Covers are needed for the two ears of a ball-shaped camera head, 90 mm in diameter. Each side has something to hide and something to let through. Positions are (y ahead, z up) from the ball's centre.

- Right: a 17 mm sound opening at (−1, −6) in front of a speaker.
- Left: a 2 mm microphone hole at (2.4, −6), and two sunk screw heads, in holes up to 5.4 mm wide, at (2.5, 4.5) and (0.8, −20.5).
- Both sides have three round 2.0 mm holes through the 2 mm wall, at (0, 10.5), (9, −16) and (−9, −16).
- The cover goes on last, pushed straight in by hand, and must come off for repair.
- Over both covers the head may be at most 104 mm wide.
- One shape for both sides is preferred; 120,000 a year.

One cap can serve both ears if it is symmetrical from front to back, because the second is simply turned round. I mould it in ABS as an oval of about 29 × 41 mm, which covers both screw heads and the sound opening.

Its back follows the helmet's ball. The front is a flatter sphere of 54 mm radius with a 1 mm rounded edge, so the cap is about 1.5 mm thick in the middle and 93 mm over the pair.

Thirty-seven holes of 1 mm, on a 2.4 mm hexagonal grid, let the speaker out. One of them lies exactly over the microphone.

The three pegs are hexagonal, so that in the round holes only the corners need crush. Pegs of 2.3 mm over the corners would be too thick for that: they make 1.99 mm over the flats, which already fills the 2.0 mm hole, and their section of 3.44 mm² is larger than the hole's 3.14 mm². The crushed corners would have nowhere to go, so the cap would be too tight to push in by hand, and a peg might break off when it is prised out.

So the pegs are 2.1 mm over the corners, with a 0.3 mm chamfer at the tip to find the hole. They are 1.82 mm over the flats, with a section of 2.86 mm², and only the corners crush, by 0.05 mm each. Pegs and holes must each keep within ±0.03 mm, so that every corner crushes by 0.02 to 0.08 mm; at ±0.05 mm the thinnest peg would sit loose in the widest hole. That gives a firm grip, and the cap can still be prised off. The holes belong to the helmet, so I ask its designer to keep them to 2.0 ±0.03 mm.

The model, in CadQuery:

```python
"""Ear cap."""

import math
import cadquery as cq

FAR = 140  # reach of a cut that goes through everything
HELMET_R = 45
EAR_Z, EAR_WIDE, EAR_HIGH, EAR_X, EAR_R, EAR_EDGE = -7, 29, 41, 46.4, 54, 1.0
GRILLE_Z, GRILLE_R, GRILLE_PITCH, GRILLE_HOLE = -6, 8.6, 2.4, 1.0
EAR_PEGS = [(0, 10.5), (9, -16), (-9, -16)]
EAR_PEG_LONG = 2.4
EAR_PEG_CORNERS, EAR_PEG_LEAD = 2.1, 0.3  # only the corners crush in the 2.0 holes; chamfer at the tip


def ear_peg_tip(y, z):
    return (math.sqrt(HELMET_R**2 - y * y - z * z) - EAR_PEG_LONG, y, z)


def grille():
    """Holes on a hexagonal grid, within a circle."""
    spots = [((column + row % 2 / 2) * GRILLE_PITCH, row * GRILLE_PITCH * math.sqrt(3) / 2) for row in range(-5, 6) for column in range(-5, 6)]
    return [(y, GRILLE_Z + z) for y, z in spots if math.hypot(y, z) < GRILLE_R - 0.5]


def ball(radius, x):
    """A sphere centred on the x axis, with its seam on the far side from the cap."""
    return cq.Workplane(cq.Plane((x, 0, 0), (-1, 0, 0), (0, 0, 1))).sphere(radius)


part = (
    cq.Workplane("YZ", origin=(EAR_X - 16, 0, EAR_Z))
    .ellipse(EAR_WIDE / 2 + 0.6, EAR_HIGH / 2 + 0.6)
    .workplane(offset=17)
    .ellipse(EAR_WIDE / 2 - 0.2, EAR_HIGH / 2 - 0.2)
    .loft(ruled=True)
    .intersect(ball(EAR_R, EAR_X - EAR_R))
    .faces("%SPHERE")
    .edges()
    .fillet(EAR_EDGE)
    .cut(ball(HELMET_R + 0.02, 0))
)

for y, z in EAR_PEGS:
    peg = (
        cq.Workplane("YZ", origin=ear_peg_tip(y, z))
        .polygon(6, EAR_PEG_CORNERS)
        .extrude(EAR_PEG_LONG + 1)
        .faces("<X")
        .edges()
        .chamfer(EAR_PEG_LEAD)
    )
    part = part.union(peg)

holes = cq.Workplane("YZ").pushPoints(grille()).circle(GRILLE_HOLE / 2).extrude(FAR)

result = part.cut(holes)
```
